Two axes of a robot cross in this part: the bend axis along y and the tool axis along x. Where they meet is the datum.

It swings ±120° in a fork 68 mm wide inside; the fork's floor is a wedge, whose rounded edge comes to x = -51 and whose sides slope back from there at 24° to the vertical. On the right the bend reducer's output bears at y = -17: pilot 52, six M3 on 28, two 4 mm dowels at x = ±14.5, peak 29 Nm. On the left a 37 mm bearing, 7 wide, and a 4 mm seal sit round a 28 mm cartridge, between y = 20 and 31. Under the left prong a notch 3 mm wide, with its floor at z = -36, marks the bend's zero; a 3 mm key joins it to a notch in this part. In front the tool reducer's fixed face is at x = 52: spigot 47, six M3 on 63, peak 23 Nm.

The tool axis is driven by a pair of mitre gears, 21.4 across, meeting at the datum. One comes with the left cartridge. The other has its own, which enters from the front: body 28, flange 40 bearing at x = 38, four M3 on 34. Gears and tool reducer need grease from outside. 150 N acts at x = 80. Coolant, IP67; 2,000 a year.

Everything here is packed round the gears, so the shape follows its neighbours: a short barrel across the fork with a round nose in front. It is gravity die cast in A356, with sand cores for the hollow inside.

The barrel is 73 mm across and reaches from y = -18 to 31. The nose is 74 across but flattened to 64, so it passes between the prongs with 2 mm on each side when the wrist bends.

The web on the bend reducer is only 3.5 mm thick, and 3 mm where the front cartridge's bore grazes it at the slotted dowel, to leave room for the gears. Six M3 at 2 kN each hold about 25 Nm by friction, less than the peak of 29, so the dowels carry the torque: 29 / 0.029 = 1 kN each. One hole is reamed. The other is a radial slot, so the spacing of the dowels can't jam them.

Two threaded ports take grease plugs, one for the gears and one for the tool reducer. The gears' port has a boss inside for its thread.

The notch for the bend's zero is in a lug under the barrel's left edge. The barrel tapers to 64 mm across there: a notch cut straight into it would have its floor at z = -31, 5 mm above the prong's, and a straight key couldn't lie flat in both. The lug stands out 5 mm, level with the prong's underside at z = -37, so the notch's floor is at z = -36 like the prong's. The lug ends 3.5 mm short of the prong, and clears the fork's floor by 13 mm when the wrist bends.

CAD program (build123d, mm):

```python
"""Wrist body."""

from collections import namedtuple
from math import acos, atan2, cos, degrees, hypot, pi, radians, sin, tan
from build123d import *

MIDDLE = (0, 0)
LEAST_R = 2
DRAFT = tan(radians(1.2))
STOCK = 2
WRIST_R, WRIST_NEAR, WRIST_FAR, NOSE_R, NOSE_X, NOSE_FLAT = 36.5, 31, -18, 37, 52, 32
PRONG_FLOOR = 38
PRONG_R = 37
PITCH = {2.5: 0.45, 3: 0.5, 4: 0.7, 5: 0.8, 6: 1, 8: 1.25, 10: 1.5}
CLEAR = {2.5: 2.9, 3: 3.4, 4: 4.5, 5: 5.5, 6: 6.6, 8: 9, 10: 11}
TIGHT = 0.015
FLOAT = 0.01
LEAD_IN = 0.5
PLUG_LONG = 5
BEARINGS = {"686": (6, 13, 5), "6800": (10, 19, 5), "6903": (17, 30, 7), "6805": (25, 37, 7), "6810": (50, 65, 7)}
Stub = namedtuple("Stub", "d long key key_long sunk bolt washer")  # a keyed shaft end, DIN 6885
STUB_14 = Stub(14, 12, 5, 10, 3, 5, 19)
STUB_8 = Stub(8, 6, 2, 5, 1.2, 3, 11)
Ring = namedtuple("Ring", "count circle screw start")  # a ring of screws
Cup = namedtuple("Cup", "long hub proud body flange flange_at race floor back flex mouth groove stub stub_at output fixing pilot")  # the cup: from floor to back
CUPS = {"J2": Cup(46, 64, 2, 86, 107, 36, 16, 16, 44, 62, 80, 85.5, STUB_14, 48, Ring(8, 42, 8, 0), Ring(8, 96, 5, 22.5), None),
        "J3": Cup(38, 52, 2, 70, 86, 28, 14, 14, 36, 52, 56, 64.5, STUB_14, 35.5, Ring(8, 32, 6, 0), Ring(8, 78, 4, 0), "6800"),
        "J5": Cup(17, 52, 1.5, 70, 66, 11, 11, 6.2, 19, 43, 47, 59.5, STUB_8, 14, Ring(6, 28, 3, 30), Ring(6, 53, 3, 0), "686"),
        "J6": Cup(19, 40, 0.5, 2 * NOSE_R - 1, 2 * NOSE_R, 10, 7, 7.5, 20.3, 43, 47, 53.5, STUB_8, 30.5, Ring(6, 13, 3, 0), Ring(6, 63, 3, 30), None)}
WRIST_SPIGOT = 2
J5_FACE = -17
CARTRIDGE_D = 28
WRIST_SEAL = 4
CARTRIDGE_RING = Ring(4, 34, 3, 0)
OUTPUT_DOWELS, DOWEL_PLAY = [(-14.5, 0), (14.5, 0)], 0.5  # they carry the torque of J5 and J6: the first in a reamed hole, the second in a radial slot
MARK_WIDE, MARK_DEEP, MARK_LONG = 3, 1, 5  # at zero a 3 mm key lies in both notches of a joint


def polar(r, angle, centre=MIDDLE):
    return centre[0] + r * cos(radians(angle)), centre[1] + r * sin(radians(angle))


def circle_of(count, d, start=0, centre=MIDDLE):
    return [polar(d / 2, start + 360 * k / count, centre) for k in range(count)]


def rounded(*corners):
    """The circles in the corners (u, v, radius) of a counter-clockwise polygon."""
    circles = []
    for k, (u, v, r) in enumerate(corners):
        here = Vector(u, v)
        a, b = ((Vector(*corners[j % len(corners)][:2]) - here).normalized() for j in (k - 1, k + 1))
        centre = here + (a + b) * (r / abs(a.cross(b).Z))
        circles.append((centre.X, centre.Y, r if a.cross(b).Z < 0 else -r))
    return circles


def oblong(us, vs, r):
    return rounded((us[0], vs[0], r), (us[1], vs[0], r), (us[1], vs[1], r), (us[0], vs[1], r))


def point(axis, level, spot):
    """The point at a level along an axis; the spot holds the other two coordinates in the order x, y, z."""
    u, v = spot
    return Vector({"X": (level, u, v), "Y": (u, level, v), "Z": (u, v, level)}[axis])


def tangents(circles):
    """Direction of the outward normal on each straight run of a band round the circles, counter-clockwise."""
    return [atan2(b[1] - a[1], b[0] - a[0]) - acos((a[2] - b[2]) / hypot(b[0] - a[0], b[1] - a[1]))
            for a, b in zip(circles, circles[1:] + circles[:1])]


def band(circles, inset=0.0, axis="Z", level=0.0):
    """The outline of lines and arcs round circles (u, v, radius); a negative radius is a hollow corner."""
    normals, arcs = tangents(circles), []

    def rim(circle, angle):
        u, v, r = circle
        return point(axis, level, (u + (r - inset) * cos(angle), v + (r - inset) * sin(angle)))

    for k, circle in enumerate(circles):
        before, after = normals[k - 1], normals[k]
        turn = (after - before) % (2 * pi) - (2 * pi if circle[2] < 0 else 0)
        more = max(inset + LEAST_R - circle[2], 0) if circle[2] > LEAST_R else 0
        circle = (*polar(-more / cos(turn / 2), degrees(before + turn / 2), circle), circle[2] + more)
        arcs.append(Edge.make_three_point_arc(rim(circle, before), rim(circle, before + turn / 2), rim(circle, after)))
    return Wire([edge for a, b in zip(arcs, arcs[1:] + arcs[:1]) for edge in (a, Edge.make_line(a @ 1, b @ 0))])


def slab(axis, circles, *levels):
    """A solid along an axis through levels, each a coordinate or (coordinate, inset of the outline)."""
    levels = [level if isinstance(level, tuple) else (level, 0) for level in levels]
    return Solid.make_loft([band(circles, inset, axis, level) for level, inset in levels], ruled=True)


def parted(axis, circles, reach, inset=0.0):
    """A slab with draft to both sides of its parting plane."""
    return slab(axis, circles, (-reach, inset + reach * DRAFT), (0, inset), (reach, inset + reach * DRAFT))


def rod(axis, spot, d, start, end, end_d=None):
    """A cylinder or cone along an axis."""
    plane = Plane(point(axis, start, spot), z_dir=point(axis, end - start, MIDDLE))
    if end_d is None:
        return Solid.make_cylinder(d / 2, abs(end - start), plane)
    return Solid.make_cone(d / 2, end_d / 2, abs(end - start), plane)


def spun(profile, axis="Z", spot=MIDDLE, soften=0):
    """A profile of (radius, level) revolved about an axis; a core's corners are softened by a radius."""
    corners = [point(axis, level, (spot[0] - r, spot[1])) for r, level in profile]
    section = Face(Wire.make_polygon(corners))
    if soften:
        section = section.fillet_2d(soften, [section.vertices().sort_by_distance(corner)[0] for corner in corners[1:-1]])
    return Solid.revolve(section, 360, Axis(point(axis, 0, spot), point(axis, 1, MIDDLE)))


def sleeve(bore, d, start, end, axis="Z", spot=MIDDLE):
    return spun([(bore / 2, start), (d / 2, start), (d / 2, end), (bore / 2, end)], axis, spot)


def block(xs, ys, zs):
    return Solid.make_box(*(max(v) - min(v) for v in (xs, ys, zs)), Plane((min(xs), min(ys), min(zs))))


def blend(builder, radius, *places):
    """Fillets the edges of a casting that pass nearest to the places, and those that run on from them."""
    edges = builder.edges()
    fillet([min(edges, key=lambda edge: edge.distance_to(place)) for place in places], radius)


def spots_of(ring, centre=MIDDLE):
    return circle_of(ring.count, ring.circle, ring.start, centre)


def place(side, level, spot=MIDDLE):
    """A frame at a spot whose z points to a side such as "+Y"; its x runs along the spot's first coordinate."""
    way = point(side[1], 1 if side[0] == "+" else -1, MIDDLE)
    return Plane(point(side[1], level, spot), x_dir=point(side[1], 0, (1, 0)), z_dir=way).location


Cut = namedtuple("Cut", "kind side top floor d spots cored frame", defaults=([MIDDLE], 0, Location()))


def inward(side, level, depth):
    return level - depth if side[0] == "+" else level + depth


def pocket(side, top, floor, d, spots=(MIDDLE,), cored=0):
    return Cut("pocket", side, top, floor, d, spots, cored)


def seat(side, top, floor, d, spots=(MIDDLE,), cored=0):
    """A fine bore with a lead-in."""
    return Cut("seat", side, top, floor, d, spots, cored)


def drilled(side, top, depth, d, spots=(MIDDLE,)):
    return Cut("drill", side, top, inward(side, top, depth), d, spots)


def reamed(side, top, depth, d, spots=(MIDDLE,)):
    return Cut("ream", side, top, inward(side, top, depth), d, spots)


def tapped(side, top, depth, d, spots=(MIDDLE,)):
    return Cut("tap", side, top, inward(side, top, depth), d, spots)


def mark(side, top, floor, *spots):
    """One of a joint's two zero notches."""
    return Cut("slot", side, top, floor, MARK_WIDE, spots)


def dowel_slot(side, top, depth):
    """For an output flange's second dowel: close across, and free toward the first."""
    u, v = OUTPUT_DOWELS[1]
    return Cut("slot", side, top, inward(side, top, depth), 4 + FLOAT, [(u - DOWEL_PLAY, v), (u + DOWEL_PLAY, v)])


def grease_port(name, side, level, deep, spot, proud=2.5):
    """Seat and thread for a grease plug, and the way from there to its room."""
    return {name + " seat": pocket(side, inward(side, level, -proud), level, 11, [spot]), name + " plug": tapped(side, level, PLUG_LONG + 2, 5, [spot]),
            name + " way": drilled(side, level, deep, 4, [spot])}


def cutter(cut):
    """What one feature takes away, about z, downward from its top."""
    r, depth, tip = cut.d / 2, abs(cut.top - cut.floor), tan(radians(20))
    if cut.kind == "tap":
        core, more = r - PITCH[cut.d] / 2, 2 * PITCH[cut.d]
        profile = [(r, 0), (r, -depth), (core, -depth), (core, -depth - more), (0, -depth - more - core * tip)]
    else:
        profile = {"pocket": [(r, 0), (r, -depth), (0, -depth)],
                   "seat": [(r + LEAD_IN, 0), (r, -LEAD_IN), (r, -depth), (0, -depth)],
                   "drill": [(r, 0), (r, -depth), (0, -depth - r * tip)],
                   "ream": [(r, 0), (r, -depth), (r - 0.1, -depth), (r - 0.1, -depth - 1), (0, -depth - 1 - (r - 0.1) * tip)],
                   "sink": [(r, 0), (0, -depth)]}[cut.kind]
    return spun([(0, 0), *profile])


def machine(cuts):
    """Takes the features out of the part that is being built."""
    for cut in cuts:
        if cut.kind == "face":
            tools = [slab(cut.side[1], cut.spots, (cut.floor, -cut.d / 2), (cut.top, -cut.d / 2))]
        elif cut.kind == "rebate":
            outer, inner = (slab(cut.side[1], cut.spots, (cut.floor, inset), (cut.top, inset)) for inset in (-cut.d / 2, cut.d / 2))
            tools = [outer.cut(inner)]
        elif cut.kind == "wall":
            tools = [slab(cut.side[1], cut.spots, cut.floor, cut.top)]
        elif cut.kind == "slot":
            tools = [slab(cut.side[1], [(*spot, cut.d / 2) for spot in cut.spots], cut.floor, cut.top)]
        elif cut.kind in ("spigot", "groove"):
            tools = [sleeve(cut.d, cut.cored, cut.floor, cut.top, cut.side[1], *cut.spots)]
        else:
            tools = [place(cut.side, cut.top, spot) * cutter(cut) for spot in cut.spots]
        add([cut.frame * tool for tool in tools], mode=Mode.SUBTRACT)


def wrist_skin():
    far, near = WRIST_FAR - STOCK, WRIST_NEAR + STOCK
    with BuildPart() as skin:
        add(spun([(0, 10), (20, 10), (29, 38), (NOSE_R, 42), (NOSE_R, NOSE_X + STOCK), (0, NOSE_X + STOCK)], "X"))
        add(parted("Z", oblong((0, 70), (-NOSE_FLAT, NOSE_FLAT), 3), 40), mode=Mode.INTERSECT)
        add(rod("Y", MIDDLE, 2 * WRIST_R - 2, far, -40), mode=Mode.SUBTRACT)
        add(spun([(0, far), (WRIST_R, far), (WRIST_R + 0.5, 0), (WRIST_R - 5, near), (0, near)], "Y"))
        blend(skin, 3, (38, 29, 0))
        blend(skin, 1.5, (32, 27, 0))
        add(slab("Z", oblong((-5, 5), (23, WRIST_NEAR - 0.5), LEAST_R), (-PRONG_R, 0.2), -30))  # a lug brings the zero notch level with the prong's
    return skin.part


def casting(skin, room):
    with BuildPart() as rough:
        add(skin)
        add(room, mode=Mode.SUBTRACT)
    return rough.part


WRIST_WEB = 3.5
WRIST_CUTS = {
    "far": pocket("-Y", -NOSE_FLAT, WRIST_FAR, 2 * WRIST_R + 0.6),
    "pilot": seat("-Y", WRIST_FAR, J5_FACE, CUPS["J5"].hub),
    "J5": drilled("-Y", J5_FACE, WRIST_WEB + 3, CLEAR[3], spots_of(CUPS["J5"].output)),
    "dowel": reamed("-Y", J5_FACE, WRIST_WEB + 2, 4, OUTPUT_DOWELS[:1]),
    "dowel slot": dowel_slot("-Y", J5_FACE, WRIST_WEB + 2),
    "near": pocket("+Y", WRIST_NEAR + STOCK, WRIST_NEAR, 2 * WRIST_R - 6, cored=31),
    "room": pocket("+Y", WRIST_NEAR, J5_FACE + WRIST_WEB, 34.5, cored=0),
    "bearing": seat("+Y", WRIST_NEAR, WRIST_NEAR - WRIST_SEAL - 7, BEARINGS["6805"][1] - TIGHT, cored=34.5),
    "nose": pocket("+X", NOSE_X + STOCK, NOSE_X, 2 * NOSE_R + 4, cored=38),
    "J6 room": pocket("+X", NOSE_X, PRONG_FLOOR, 42, cored=24),
    "spigot": seat("+X", NOSE_X, NOSE_X - WRIST_SPIGOT - 1, CUPS["J6"].mouth, cored=42),
    "cartridge": seat("+X", PRONG_FLOOR, 9, CARTRIDGE_D, cored=24),
    "cartridge screws": tapped("+X", PRONG_FLOOR, 6.5, 3, spots_of(CARTRIDGE_RING._replace(start=45))),
    "J6": tapped("+X", NOSE_X, 7.5, 3, spots_of(CUPS["J6"].fixing)),
    **grease_port("mitre grease", "-Z", 3 - WRIST_R, 8, MIDDLE, 4),
    **grease_port("J6 grease", "-Y", 2.5 - NOSE_FLAT, 10, (NOSE_X - 7, 0)),
    "J5 zero": mark("-Z", -PRONG_R - 1, MARK_DEEP - PRONG_R, (0, WRIST_NEAR - MARK_LONG + 1), (0, WRIST_NEAR + 1)),
}


def wrist_room():
    """The sand core: the room of the mitre gears."""
    with BuildPart() as room:
        add(spun([(0, -12), (15.5, -12), (15.5, 50), (0, 50)], "Y"))
        add(spun([(0, 0), (12, 0), (12, PRONG_FLOOR + STOCK), (19, PRONG_FLOOR + STOCK), (19, 70), (0, 70)], "X", soften=LEAST_R))
        add(spun([(0, -10), (28, -10), (31, -7), (31, 0), (28.5, 14), (25.5, 17), (0, 17)], "Y") & block((-40, 12), (-20, 30), (-40, 40)))
        plug = WRIST_CUTS["mitre grease plug"]
        add(rod("Z", *plug.spots, 15, plug.top, plug.top + PLUG_LONG, 11), mode=Mode.SUBTRACT)  # a boss for its thread
    return room.part


with BuildPart() as wrist:
    add(casting(wrist_skin(), wrist_room()))
    machine(WRIST_CUTS.values())

result = wrist.part
```
